In the charging dock of a barn robot, this plate joins two upright side plates and lies under the electrical contacts. The robot backs in partly beneath it.

- The side plates' inner faces are 250 mm apart and run 262 mm from front to rear; their front edge is the datum for lengths.
- Parked, with its wheels on the dock's 4 mm floor plate and its front rollers on the floor, the robot's underside reaches 120 mm above the floor, and its tail, which is taller, comes 23 mm in between the side plates.
- The contact holder's feet hang 140 mm above the floor.
- It should keep splashes from below off the contacts' rear ends with their terminals, which lie 48 to 112 mm behind the datum.
- It must hold the side plates parallel, also when a cow leans on the dock with 300 N.
- Slurry and hosing.
- 120 a year.

There are 20 mm of height between the robot below and the contact holder above, so a flat plate is the natural shape. I make it 8 mm thick in S235 and weld it in at 125 mm above the floor. That leaves 5 mm to the robot and 7 mm to the holder.

Its width is the 250 mm between the side plates, so it also spaces them while they are welded. From front to rear it is 225 mm long. It starts 37 mm behind the side plates' front edge, 14 mm clear of the parked robot's tail, and runs to their rear edge. The terminals are then covered from below, and the long welds hold the sides square against a cow's push.

A plain laser-cut rectangle does all this, with no holes or folds.

The part in CadQuery (millimetres):

```python
"""Shelf. Its rear edge, 262 mm behind the datum, is y = 0, and y runs forward; its underside is z = 0."""

import cadquery as cq

CHEEK_X = 125
CHEEK_T = 8
SHELF_L = 225

result = cq.Workplane("XY").box(2 * CHEEK_X, SHELF_L, CHEEK_T, centered=(True, False, False))
```
